- Keeps a camshaft from turning back while the hand lever that drives it returns.
- Datum: shaft axis. Angles run the way the shaft turns, from the rearward horizontal.
- Shaft: 16 mm with two flats 13 apart, which lie along 30° at the end of one of its strokes. Each stroke turns it 36°.
- Pawl: 5 wide, pivot at radius 50, arm reaching in to radius 40.9 when home. Its nose, of radius 1.5, comes home with its centre at radius 37.5 and stops a tooth at 84°.
- At a stroke's end the tooth must stand 4° past the pawl, so that it drops in.
- Along the shaft, the wheel fills 4.8 mm between a thrust ring and a retaining ring.
- Back torque 23.5 Nm, taken on one tooth; 10,000 chargings, greased.
- 2000 needed yearly.

With 20 teeth the pitch is 18°, so a stroke is exactly two teeth. If the operator lets go halfway, the shaft falls back by less than one pitch.

The pawl sets the tooth. Its nose, centred at radius 37.5, puts the root at 36; the pawl's arm limits the tip, which at 40 clears it by 0.9. The stopping faces are radial, and one stands at 88° with the flats at 30°, which gives the 4° of drop-in. The gullets' radius of 1.3 is smaller than the nose's, so the nose seats fully.

On one tooth the force is 23.5 Nm / 37.5 mm = 630 N. The tooth's base is 6 mm long and 4.8 wide, so bending is only about 33 MPa. Wear matters more, hence case-hardened 16MnCr5.

The blank is laser-cut and the bore broached. The teeth are milled all round, with the wheel held by two 6.6 mm holes. Both faces are ground after hardening to fit the 4.8 mm space.

The part in CadQuery (millimetres):

```python
"""Holding wheel. Its inner face lies on a thrust ring, which runs on the flange of the camshaft's bush."""

import math
import cadquery as cq


def polar(radius, degrees):
    return (radius * math.cos(math.radians(degrees)), radius * math.sin(math.radians(degrees)))


CAMSHAFT_D = 16
CAMSHAFT_FLATS = 13
KEY_TURN = 120
TOOLING_D = 6.6
WHEEL_TOOLING = [polar(20, 120), polar(20, 300)]
TEETH = 20
TOOTH_ROOT = 36
TOOTH_TIP = 40
TOOTH_LAND = 8.5
PAWL_TIP = 84
FALL_BACK = 4
GULLET_R = 1.3
CREST_R = 0.4
HOLDING_T = 4.8


def from_axis(edge):
    centre = edge.Center()
    return math.hypot(centre.y, centre.z)


def wheel_bore():
    flats = (
        cq.Workplane("YZ")
        .transformed(rotate=(0, 0, KEY_TURN - 90))
        .rect(20, CAMSHAFT_FLATS)
        .extrude(HOLDING_T)
    )
    return cq.Workplane("YZ").circle(CAMSHAFT_D / 2).extrude(HOLDING_T).intersect(flats)


pitch = 360 / TEETH
first = PAWL_TIP + FALL_BACK
outline = cq.Workplane("YZ").moveTo(*polar(TOOTH_TIP, first))
for k in range(1, TEETH + 1):
    face = first + k * pitch
    outline = (
        outline.lineTo(*polar(TOOTH_ROOT, face - TOOTH_LAND))
        .threePointArc(polar(TOOTH_ROOT, face - TOOTH_LAND / 2), polar(TOOTH_ROOT, face))
        .lineTo(*polar(TOOTH_TIP, face))
    )
wheel = outline.close().extrude(HOLDING_T)

# Sharp corners rounded: the crests, then the gullets
middle = (TOOTH_ROOT + TOOTH_TIP) / 2
wheel = wheel.edges("|X").filter(lambda e: from_axis(e) > middle).fillet(CREST_R)
wheel = wheel.edges("|X").filter(lambda e: from_axis(e) < middle).fillet(GULLET_R)

tooling = cq.Workplane("YZ").pushPoints(WHEEL_TOOLING).circle(TOOLING_D / 2).extrude(HOLDING_T)
wheel = wheel.cut(wheel_bore()).cut(tooling)

result = wheel
```
